Each of the two spring beams in a prosthetic foot has a pair of strain gauges on its upper face, and this part protects them and their wiring from the foam shell that is pulled over the foot. From a point on the middle of the 48 mm wide, flat face, with x towards the beam's free end, the gauges (6 × 3 × 0.4 mm) lie at x = -3, 8 mm either side; M2.5 threads, 4.5 mm deep in one beam and deeper in the other, are at x = 12.5, 6 mm either side. A 0.8 mm lead arrives at x = 0, over the left edge on one beam and the right edge on the other, a 2 mm lead leaves towards the root, and on the toe beam the foam leaves 13 mm above the middle but only 9 mm at x = 17. On the heel beam the foam's wall leans over the free end and leaves 5 mm at x = 16 and 2.1 mm at x = 17. 10 covers are needed a year.

The gauges must not be touched, so the cover is a small hood that bridges them. It is printed in resin, which forms the 1.6 mm lead channel cleanly and needs no tool for ten pieces.

It measures 33 × 44 mm and is 8 mm high. Towards the free end its top slopes down to 4.2 mm, where the foam is closest. On the heel beam that alone isn't enough: if the cover reached x = 17, its upper edge would stand 0.7 mm into the foam. So the free end stops at x = 16, where the foam leaves 5 mm, 0.8 mm more than the cover's height. Beyond the screws' seats 0.8 mm of resin remains. The room inside is 5 mm high under a 3 mm roof, with 2 mm walls at the sides, and covers both gauges and their solder joints.

A channel 3.2 mm wide and 1.6 mm high crosses the whole underside at x = 0 for the thin lead, so one cover suits both beams. A 6 mm wide way at the root end lets the 2 mm lead out.

Both screws sit at the low end, outside the gauge room. Their seats are 4.2 mm high, so an M2.5 × 8 screw enters the beam by 3.8 mm and doesn't bottom in the 4.5 mm thread.

CAD program (build123d, mm):

```python
"""Gauge cover."""

import math
from collections import namedtuple
from build123d import *

Drilling = namedtuple("Drilling", "at along d depth kind blind head pitch", defaults=("plain", False, None, None))
COARSE = {2: 0.4, 2.5: 0.45, 3: 0.5, 4: 0.7, 5: 0.8, 6: 1}
DOWN = (0, 0, -1)
ABOVE = (Align.CENTER, Align.CENTER, Align.MIN)
HOOD_LONG, HOOD_WIDE, HOOD_HIGH, HOOD_SCREWS, HOOD_SEAT = 33, 44, 8, [(12.5, -6), (12.5, 6)], 4.2
HOOD_TIP = 16  # the free end; further out it would meet the heel's foam
BRIDGE_WAY = 1.6


def side(y):
    """The side view's plane at y; it extrudes outward (-y)."""
    return Plane.XZ.offset(-y)


def tangent(a, b):
    """The straight that leaves the disc a and meets the disc b, each (centre, radius), going anticlockwise."""
    run = b[0] - a[0]
    way = run.normalized().rotate(Axis.Z, -math.degrees(math.asin((b[1] - a[1]) / run.length)))
    right = Vector(way.Y, -way.X)
    return a[0] + right * a[1], b[0] + right * b[1], way


def outline(corners):
    """A face from corners (x, y, radius); (x, y, radius, "hub") is a disc that an anticlockwise outline wraps."""
    discs = [(Vector(c[0], c[1]), c[2] if len(c) > 3 else 0) for c in corners]
    runs = [tangent(a, b) for a, b in zip(discs, discs[1:] + discs[:1])]
    turns = []
    for corner, (_, arrive, way_in), (leave, _, way_out) in zip(corners, runs[-1:] + runs[:-1], runs):
        back = 0 if len(corner) > 3 else corner[2] * math.tan(math.radians(way_in.get_angle(way_out)) / 2)
        turns.append((arrive - way_in * back, way_in, leave + way_out * back))
    edges = []
    for (start, way, end), following in zip(turns, turns[1:] + turns[:1]):
        if (end - start).length > 1e-6:
            edges.append(Edge.make_tangent_arc(start, way, end))
        edges.append(Edge.make_line(end, following[0]))
    face = Face(Wire(edges))
    return face if face.normal_at().Z > 0 else -face


def oblong(x0, y0, x1, y1, r=0):
    return outline([(x0, y0, r), (x1, y0, r), (x1, y1, r), (x0, y1, r)])


def half_section(outside, inside=()):
    """The section of a turned piece from its (diameter, z) steps, both listed from the top down."""
    inside = inside or [(0, outside[0][1]), (0, outside[-1][1])]
    return Face(Wire.make_polygon([(d / 2, 0, z) for d, z in [*outside, *inside[::-1]]]))


def pitch_of(hole):
    return hole.pitch or COARSE[hole.d]


def run_out(hole):
    """How far the drill goes past the thread."""
    return pitch_of(hole) * {"flat": 1.5, True: 3, False: 3.6}[hole.blind]


def drill_point(d):
    return d / 2 / math.tan(math.radians(59))


def drill(holes):
    """Cuts holes in the piece being built. Threads are plain, at their major diameter."""
    cutters = []
    for hole in holes:
        steps = [(hole.d, 0), (hole.d, -hole.depth)]
        if hole.head:
            d, deep = hole.head
            steps[:1] = [(d, 0), (d, -deep), (hole.d, -deep)] if deep else [(d, 0), (hole.d, (hole.d - d) / 2)]
        axis = [(0, 0), (0, -hole.depth)]
        if hole.blind and hole.kind == "tap":
            core, floor = hole.d - pitch_of(hole), -hole.depth - run_out(hole)
            steps += [(core, -hole.depth), (core, floor)]
            axis[1] = (0, floor if hole.blind == "flat" else floor - drill_point(core))
        elif hole.blind and hole.kind == "plain":
            axis[1] = (0, -hole.depth - drill_point(hole.d))
        cutters.append(Plane(hole.at, z_dir=-Vector(hole.along)) * Solid.revolve(half_section(steps, axis), 360, Axis.Z))
    add(cutters, mode=Mode.SUBTRACT)


end = HOOD_LONG - HOOD_TIP  # from the gauges' lead way to the root end
with BuildPart() as hood:
    extrude(side(0) * outline([(-end, 0, 0), (HOOD_TIP, 0, 0), (HOOD_TIP, HOOD_SEAT, 0), (6, HOOD_HIGH, 30), (-end, HOOD_HIGH, 2)]), HOOD_WIDE / 2, both=True)
    extrude(oblong(-end, -HOOD_WIDE / 2, HOOD_TIP, HOOD_WIDE / 2, 5), HOOD_HIGH, mode=Mode.INTERSECT)
    extrude(oblong(2 - end, 2 - HOOD_WIDE / 2, 7, HOOD_WIDE / 2 - 2, 3), HOOD_HIGH - 3, mode=Mode.SUBTRACT)
    extrude(oblong(-end, -3, 0, 3), HOOD_HIGH - 3, mode=Mode.SUBTRACT)  # lead way
    Box(2 * BRIDGE_WAY, HOOD_WIDE, BRIDGE_WAY, align=ABOVE, mode=Mode.SUBTRACT)
    drill([Drilling((*p, HOOD_HIGH), DOWN, 2.9, HOOD_HIGH, head=(5.4, HOOD_HIGH - HOOD_SEAT)) for p in HOOD_SCREWS])

result = hood.part
```
